This housing carries the worm gear that swings a robot's thumb through 90°. Datum: the wheel's centre; z up the swing axis, y to the back.

- Wheel: 15.5 mm across, z -2 to 2; its 9 mm hub ends at z -5. It must go in after the worm. The shaft then comes from above, in flanged bushes with seats of 10 mm (above) and 7 mm (below).
- Worm: along x at y 10.1, z 0, between two 8 mm thrust bearings and two M9 x 0.5 rings with 8.48 mm pilots. Motor face at x 15.4; nose 9 x 3.5 with a flat.
- Thumb carrier: its stop lug, 3 mm wide, sweeps a radius of 9.9 to 12.9 down to z 3. It points to the front (-y) at one end of the swing and to +x at the other. Stop it at both ends.
- Wrist ring: foot centred at y 4.3, z -18.8, tilted 24°, in a groove 7.7 mm wide; M2.5 screws at x 7.9 and 12.8.
- Fingers' motors: two, 12 mm across, stand close behind the housing. Keep it in front of the plane that rises square from the wrist ring along the foot's rear edge (y 7.8, z -20.3).

Loads: 0.93 N m of swing, and 21 N across the thumb at z 93. Make 200 a year.

Centre distance and squareness decide whether a small worm gear runs, so both axes are bored in one block of 6061, milled in five set-ups.

One straight 8.5 mm bore pilots both rings, which keeps the worm's two ends in line. The block round it is 10.8 x 11 mm, so about 0.9 mm of wall remains outside the M9 threads.

Two arms, a little over 3 mm thick, hold the shaft's bushes above and below the wheel. The 21 N at the thumb becomes about 185 N on the upper bush and 165 N on the lower. The pocket between the arms is open to the front, so the wheel slides in before the shaft is pressed through.

Both stops belong to the block: a nose on the upper arm and the front of the leg. At 0.93 N m the lug pushes with 83 N on about 6 mm², or 13 MPa.

The leg leans 24° to stand square in the wrist's groove. An M2 set screw holds the motor's nose.

CAD program (OpenSCAD, mm):

```openscad
/* Swing housing. The origin lies on the swing axis, 16 mm above the wheel's centre: add 16 to a z here to get the brief's.
Only SEAT_Z, ROOT_AT and LEG_Y are measured in the upright hand, from the middle of the wrist ring's underside; on_root converts them. */

$fn = 96;
eps = 0.01;

LEAD_IN = 0.3;  // chamfer at the mouths of bores
POCKET_R = 2.1;  // inside corners that a 4 mm cutter makes
PITCH = 0.45;  // M2.5
SEAT_Z = 17;
NOSE_D = 9;
NOSE_L = 3.5;
NOSE_FLAT = 4.1;
SET_SCREW_AT = 2;
SET_BOSS = 8.4;
BEARING_W = 3.5;
RING_START = 3.7;
RING_L = 3.5;
RING_THREAD_L = 1.8;
RING_PITCH = 0.5;
RING_END = RING_START + RING_L;
RING_TAPPED = RING_START + RING_THREAD_L + 1.5 * RING_PITCH;
ROOT_AT = [-19.5, -24, 47];
ROOT_TILT = 24;
MODULE = 0.5;
WHEEL_TEETH = 28;
WORM_PITCH_D = 6.2;
WHEEL_W = 4;
WHEEL_HUB = [9, 3];
WORM_SPAN = 9.4;
WORM_Z = -16;
WORM_Y = (WHEEL_TEETH * MODULE + WORM_PITCH_D) / 2;
WORM_MIDDLE = RING_END + BEARING_W + WORM_SPAN / 2;
WHEEL_TOP = WORM_Z + WHEEL_W / 2;
WHEEL_BOTTOM = WORM_Z - WHEEL_W / 2 - WHEEL_HUB[1];
WHEEL_GAP = 0.2;
GEARBOX_H = 10.8;
GEARBOX_R = 5.5;
GEARBOX_END = NOSE_L - WORM_MIDDLE;
GEARBOX_TOP = WORM_Z + GEARBOX_H / 2;
GEARBOX_BOTTOM = WHEEL_BOTTOM - 3.5;
UPPER_ARM_R = 6.5;
LOWER_ARM_CORNER = 7;
WHEEL_POCKETS = [  // wide, lower side, and how far behind the swing axis they end
    [18.4, WHEEL_BOTTOM - WHEEL_GAP, 4.8],
    [15.2, WHEEL_TOP - WHEEL_W - WHEEL_GAP, 8.1]
];
LUG_W = 3;
NOSE_END = 12.5;
LEG_Y = [-9.7, -2.1];
LEG_SCREWS = [7.9, 12.8];
LEG_TAPPED = 6.5;
UPPER_BUSH = [8, 10, 11.6, 3.9];  // journal, seat, flange, length
LOWER_BUSH = [5, 7, 8.5, 3.6];

// The point turned about the origin of the side view, from +Z towards -Y.
function turned(point, angle) = [
    point[0] * cos(angle) - point[1] * sin(angle),
    point[0] * sin(angle) + point[1] * cos(angle)
];

// A point of the hand's side view, seen from the tilted swing axis.
function on_root(y, z) = turned([y - ROOT_AT[1], z - ROOT_AT[2]], -ROOT_TILT);

// plumb above a point of the foot
function above(point, y) = [y, point[1] + (y - point[0]) / tan(ROOT_TILT)];

// A side view of Y and Z, extruded along +X from x.
module side_view(x, length) {
    translate([x, 0, 0]) rotate([90, 0, 90]) linear_extrude(length) children();
}

// A solid turned about Z through [diameter, z] points.
module round_body(steps) {
    rotate_extrude()
        polygon(concat(
            [[0, steps[0][1]]],
            [for (s = steps) [s[0] / 2, s[1]]],
            [[0, steps[len(steps) - 1][1]]]
        ));
}

// A blind thread from z = 0 down, with the tap drill's hole under it.
module tapped_hole(d, depth) {
    core = d - PITCH;
    floor_z = -depth - 2 * PITCH;
    round_body([[d, 1], [d, -depth], [core, -depth], [core, floor_z], [0.01, floor_z - 0.3 * core]]);
}

// The seat of the motor's nose, the thrust ring's thread and the core that pilots the ring.
module drive_bore(nose, ledge) {
    core = nose - RING_PITCH;
    round_body([
        [nose + 2 * LEAD_IN, -eps], [nose + 2 * LEAD_IN, 0], [nose, LEAD_IN],
        [nose, RING_TAPPED], [core, RING_TAPPED], [core, ledge + eps]
    ]);
}

// in the gearbox, Z inward from the motor's end
module worm_drive() {
    translate([WORM_MIDDLE, WORM_Y, WORM_Z]) rotate([0, 90, 0]) rotate([180, 0, 0]) children();
}

// Faces back towards the motor from that depth.
module facing_back(depth) {
    translate([0, 0, depth]) rotate([0, 180, 0]) children();
}

// The hole of the set screw on the nose's flat, Z outward.
module set_screw_hole() {
    translate([0, NOSE_FLAT, SET_SCREW_AT]) rotate([-90, 0, 0]) cylinder(h = SET_BOSS, d = 2);  // M2
}

LEG_MIDDLE = (LEG_Y[0] + LEG_Y[1]) / 2;

front = WORM_Y - GEARBOX_R;
back = WORM_Y + GEARBOX_R;
stop = LUG_W / 2;
arm = GEARBOX_TOP - WHEEL_TOP - WHEEL_GAP;
upper_seat = UPPER_BUSH[1];
lower_seat = LOWER_BUSH[1];
heel = on_root(LEG_Y[1], SEAT_Z);
toe = on_root(LEG_Y[0], SEAT_Z);

module lower_arm() {
    corner = [LOWER_ARM_CORNER - UPPER_ARM_R, LOWER_ARM_CORNER - GEARBOX_R];
    translate([0, 0, GEARBOX_BOTTOM])
        linear_extrude(WORM_Z - GEARBOX_BOTTOM)
            polygon(concat(
                [for (a = [180 : 3.75 : 270]) corner + LOWER_ARM_CORNER * [cos(a), sin(a)]],
                [[GEARBOX_R, -GEARBOX_R], [GEARBOX_R, back], [-UPPER_ARM_R, back]]
            ));
}

module wheel_pocket(wide, low, end) {
    high = WHEEL_TOP + WHEEL_GAP - low;
    translate([0, end, 0])
        rotate([90, 0, 0])
            linear_extrude(end + NOSE_END + eps)
                translate([POCKET_R - wide / 2, low + POCKET_R])
                    offset(r = POCKET_R)
                        square([wide - 2 * POCKET_R, high - 2 * POCKET_R]);
}

difference() {
    union() {
        // round the worm
        translate([GEARBOX_END, front, WORM_Z - GEARBOX_H / 2])
            cube([WORM_MIDDLE - GEARBOX_END, back - front, GEARBOX_H]);

        // the leg stands upright on the wrist ring; its front is one stop of the swing
        side_view(GEARBOX_R, WORM_MIDDLE - GEARBOX_R)
            polygon([[stop, GEARBOX_TOP], above(toe, stop), toe, heel, [back, heel[1]], [back, GEARBOX_TOP]]);

        // two arms for the swing shaft's bushes
        translate([-UPPER_ARM_R, -UPPER_ARM_R, GEARBOX_TOP - arm - eps])
            cube([2 * UPPER_ARM_R, front + UPPER_ARM_R + eps, arm + eps]);
        lower_arm();

        // the nose is the other stop
        translate([-UPPER_ARM_R, -NOSE_END, GEARBOX_TOP - arm - eps])
            cube([UPPER_ARM_R - stop, NOSE_END, arm + eps]);
    }

    // room for the fingers' motors
    side_view(GEARBOX_END - 1, WORM_MIDDLE - GEARBOX_END + 2)
        polygon([
            above(heel, heel[0] - 1),
            [back + 1, above(heel, heel[0] - 1)[1]],
            above(heel, back + 1)
        ]);

    for (p = WHEEL_POCKETS) wheel_pocket(p[0], p[1], p[2]);

    // one bore pilots both rings; the thrust bearings centre themselves in it
    worm_drive() {
        drive_bore(NOSE_D, WORM_MIDDLE);
        facing_back(2 * WORM_MIDDLE) drive_bore(NOSE_D, WORM_MIDDLE);
        facing_back(2 * WORM_MIDDLE - NOSE_L)
            translate([0, 0, -eps])
                cylinder(h = LEAD_IN + 2 * eps, d1 = NOSE_D + 2 * LEAD_IN + 2 * eps, d2 = NOSE_D - 2 * eps);
        set_screw_hole();
    }

    round_body([
        [lower_seat + 2 * LEAD_IN, GEARBOX_BOTTOM - eps],
        [lower_seat + 2 * LEAD_IN, GEARBOX_BOTTOM],
        [lower_seat, GEARBOX_BOTTOM + LEAD_IN],
        [lower_seat, WORM_Z],
        [upper_seat - 1, WORM_Z],
        [upper_seat - 1, WHEEL_TOP],
        [upper_seat, WHEEL_TOP],
        [upper_seat, GEARBOX_TOP - LEAD_IN],
        [upper_seat + 2 * LEAD_IN, GEARBOX_TOP],
        [upper_seat + 2 * LEAD_IN, GEARBOX_TOP + eps]
    ]);

    for (x = LEG_SCREWS)
        translate(concat([x], on_root(LEG_MIDDLE, SEAT_Z)))
            rotate([180 - ROOT_TILT, 0, 0])
                tapped_hole(2.5, LEG_TAPPED);
}
```
